This corner post of a welded robot cell also carries the front door's hinges; 25 a year. Heights are from the floor: the post stands on a plate at 105 mm, and at 2,110 mm on its front face the frame turns inward by 30 degrees into a head of the same section. Rails butt against its two inner sides. In the side toward the door, 36 mm behind the front face, three hinges at 738, 1,330 and 1,926 mm each take two M6 screws 64 mm apart. The rear side takes a switch at 747 mm, 37.5 mm from the cell's side (two M4, 24 mm apart, and its lead), and 40 mm grommets at 450 and 2,030 mm, 45 mm from the door side. A floor bracket needs two M8 in front, at 116 and 150 mm. The post bears a quarter of 1,060 kg, and 20 N of sway at its head.

Stiffness decides the section, as the weight gives under 1 MPa. I choose S355 tube, 180 x 90 x 6 mm, with its wide side to the front. Standing alone, and bent its weak way, it sways 20 x 2,000³ / (3 x 210,000 x 4.15 million) = 0.06 mm; the rails reduce that.

The tube is sawn to length. Its top is cut at 15 degrees, half the frame's turn, so post and head meet with equal faces and can be welded all round.

The 6 mm wall gives an M6 screw six turns of thread. The hinges therefore need no nuts inside a closed tube. The holes for switch and floor bracket are tapped in the same way, and a 10 mm hole between the switch's screws lets its lead in. All these patterns lie within this one post, so they are drilled in a jig before welding. The post is then coated with the frame.

CAD program (build123d, mm):

```python
"""Hinge post."""

import math
from collections import namedtuple
from build123d import *

PITCH = {3: 0.5, 4: 0.7, 5: 0.8, 6: 1, 8: 1.25, 10: 1.5, 12: 1.75, 16: 2, 20: 2.5}  # ISO metric coarse
POST = (180, 90, 6, 10)
UNDERSIDE = 85
KINK_Z = 2110
HOOD_LEAN = 30
FOOT_PLATE_T = 20
MITRE_Z = KINK_Z - POST[1] / 2 * math.tan(math.radians(HOOD_LEAN / 2))
TAB_DEEP = 9.5
CABLE_HOLE, CABLE_HOLE_X, CABLE_LOW_Z, CABLE_HIGH_Z = 40, 45, 450, 2030  # ways through the posts
ANCHOR_Z = (116, 150)  # two M8 holes at the foot of each post take a floor bracket
GLASS = 6
DOOR_DEEP = 8
HINGE_Z = (738, 1330, 1926)
HINGE_HOLE = 36
HINGE_PITCH = 64
SWITCH_Z = (747, 1907)
SWITCH_DEEP = 42
SWITCH_PITCH = 24
X, Y, Z = Vector(1, 0, 0), Vector(0, 1, 0), Vector(0, 0, 1)
UP = (Align.CENTER, Align.CENTER, Align.MIN)
BOTH = (-1, 1)
Bore = namedtuple("Bore", "at way d depth kind", defaults=["drilled"])  # kind: drilled, reamed, flat, tapped, "fine" for a pitch of 1, or "blind" for a tapped blind hole


def pilot_depth(bore):
    """A blind thread is drilled three pitches deeper than it is tapped."""
    return bore.depth + 3 * PITCH[bore.d] if bore.kind == "blind" else bore.depth


def drill(bores):
    """Cuts these holes in the part that is being built."""
    for d, depth, kind in dict.fromkeys(b[2:] for b in bores):
        alike = [b for b in bores if b[2:] == (d, depth, kind)]
        with Locations(*[Plane(b.at, z_dir=b.way) for b in alike]):
            Cylinder(d / 2, depth, align=UP, mode=Mode.SUBTRACT)
            if kind == "blind":
                Cylinder((d - PITCH[d]) / 2, pilot_depth(alike[0]), align=UP, mode=Mode.SUBTRACT)


def tube_section(tube, plane=Plane.YZ):
    width, height, wall, corner = tube
    with BuildSketch(plane) as section:
        RectangleRounded(width, height, corner)
        RectangleRounded(width - 2 * wall, height - 2 * wall, corner - wall, mode=Mode.SUBTRACT)
    return section.sketch


POST_WAYS = [Bore((CABLE_HOLE_X * s, POST[1] / 2, z), -Y, CABLE_HOLE, POST[2], "flat") for s in BOTH for z in (CABLE_LOW_Z, CABLE_HIGH_Z)]
SIDE_SWITCH_DEEP = SWITCH_DEEP + TAB_DEEP - DOOR_DEEP - GLASS
SIDE_SWITCH_HOLES = [Bore((s * (POST[0] / 2 - SIDE_SWITCH_DEEP), POST[1] / 2, SWITCH_Z[0] + k * SWITCH_PITCH / 2), -Y, *((4, POST[2], "tapped") if k else (10, POST[2]))) for s in BOTH for k in (-1, 0, 1)]
ANCHOR_HOLES = [Bore((0, -POST[1] / 2, z), Y, 8, POST[2], "tapped") for z in ANCHOR_Z]
HINGE_POST_HOLES = [*[b for b in POST_WAYS if b.at[0] > 0], *[b for b in SIDE_SWITCH_HOLES if b.at[0] < 0], *ANCHOR_HOLES,
                    *[Bore((POST[0] / 2, HINGE_HOLE - POST[1] / 2, z + s * HINGE_PITCH / 2), -X, 6, POST[2], "tapped") for z in HINGE_Z for s in BOTH]]
holes = HINGE_POST_HOLES

with BuildPart() as tube:
    extrude(tube_section(POST, Plane.XY.offset(UNDERSIDE + FOOT_PLATE_T)), amount=KINK_Z)
    split(bisect_by=Plane((0, 0, MITRE_Z), z_dir=Z.rotate(Axis.X, -HOOD_LEAN / 2)), keep=Keep.BOTTOM)
    drill(holes)

result = tube.part
```
